In a robot's wrist, a short shaft takes the drive from a small bevel gear to the tool's reducer. Distances are from the point where the gear axes meet; mm.

- Bevel gear: bore 5 with a flat 2 from the axis, from 7 to 13, countersunk 0.6 deep at the 13 end to clear the round left behind the shaft's flat. Its thrust pushes it away from the meeting point.
- Two ball bearings 10 × 22 × 6, at 20 to 26 and 36.5 to 42.5, with a loose spacer between their inner rings.
- A shim, 0.1 to 0.5 thick, goes before the first bearing to set the gear's mesh.
- Reducer input hub: bore 8 from 42.5 to 60, with a flat 3.3 from the axis that starts only at 46.5. An M3 screw from the far end must clamp hub, bearings and shim together.
- Torque 0.8 N m peak, 8,300 rpm, both directions, in grease.
- 3,000 a year.

One M3 screw has to clamp the whole stack, so the shaft steps down from a single shoulder. It is turned from C45 bar, tapped, then milled for two flats and blackened.

The 13 mm collar runs from 13 to 19.7 mm. The gear's thrust seats it on one side, and a nominal 0.3 mm shim and the first bearing rest on the other. The 10 mm seat stops at 42, 0.5 mm short of the second bearing's end. The shaft's tip stops at 59.5, again 0.5 mm short of the hub. The screw therefore pulls on the parts and not on the shaft's own steps.

Flats carry the torque at both ends, as keys would weaken such thin sections. The gear seat is the weakest, 4.5 mm across its flat: 16 × 800 / (π × 4.5³) = 45 MPa in shear, low for C45. The seat is 0.02 mm over the gear's bore, so the gear is pressed on and runs true.

The part in CadQuery (millimetres):

```python
"""Pinion shaft."""

import cadquery as cq

LEAD_IN, SLIP, GRIP = 0.5, 0.03, 0.02  # chamfer of a seat; clearance of a pilot, off the shaft; the gear's seat is so much over the gear's bore
PITCH = {3: 0.5, 4: 0.7, 5: 0.8, 6: 1, 8: 1.25, 10: 1.5, 12: 1.5, 16: 1.5}
PINION_BEARING = (10, 22, 6)
PINION_START = 20
PINION_STOP = 42.5
SHIM = 0.3
BEVEL_BACK = 13
BEVEL_BORE = 5
BEVEL_FLAT = 2
T_UNIT = dict(shaft=8, flat=3.3, hub_end=60)  # the tool's reducer, with a cup gear set; lengths from where the gear axes meet


def chamfered(d, z, way, size=LEAD_IN):
    """Two points that break the end of a shaft at z; way is the direction in which the shaft runs on."""
    return [(d / 2 - size, z), (d / 2, z + way * size)][::way]


BEVEL_FRONT = 7
GEAR_SEAT = [*chamfered(BEVEL_BORE + GRIP, BEVEL_FRONT, 1, 0.3), ((BEVEL_BORE + GRIP) / 2, BEVEL_BACK)]
PINION_END = T_UNIT["hub_end"] - 0.5
PINION_OUTSIDE = [*GEAR_SEAT, (6.5, BEVEL_BACK), (6.5, PINION_START - SHIM), (PINION_BEARING[0] / 2, PINION_START - SHIM),
                  *chamfered(PINION_BEARING[0], PINION_STOP - 0.5, -1),
                  ((T_UNIT["shaft"] - SLIP) / 2, PINION_STOP - 0.5), *chamfered(T_UNIT["shaft"] - SLIP, PINION_END, -1)]
PINION_FLAT_Z = PINION_STOP + 3
TAP_D, TAP_DEPTH = 3, 8


def flat(distance, start, end):
    return cq.Workplane("XY", origin=(distance, 0, start)).box(3, 10, end - start, centered=(False, True, False))


result = (
    cq.Workplane("XZ")
    .polyline([(0, BEVEL_FRONT), *PINION_OUTSIDE, (0, PINION_END)])
    .close()
    .revolve(360, (0, 0, 0), (0, 1, 0))
    .cut(flat(BEVEL_FLAT, BEVEL_FRONT, BEVEL_BACK - 0.5))
    # tapped far end, with the core drilled deeper than the thread
    .faces(">Z").workplane(origin=(0, 0, 0))
    .hole(TAP_D, TAP_DEPTH)
    .faces(">Z").workplane(origin=(0, 0, 0))
    .hole(TAP_D - PITCH[TAP_D], TAP_DEPTH + 3 * PITCH[TAP_D])
    .cut(flat(T_UNIT["flat"], PINION_FLAT_Z, PINION_END))
)
```
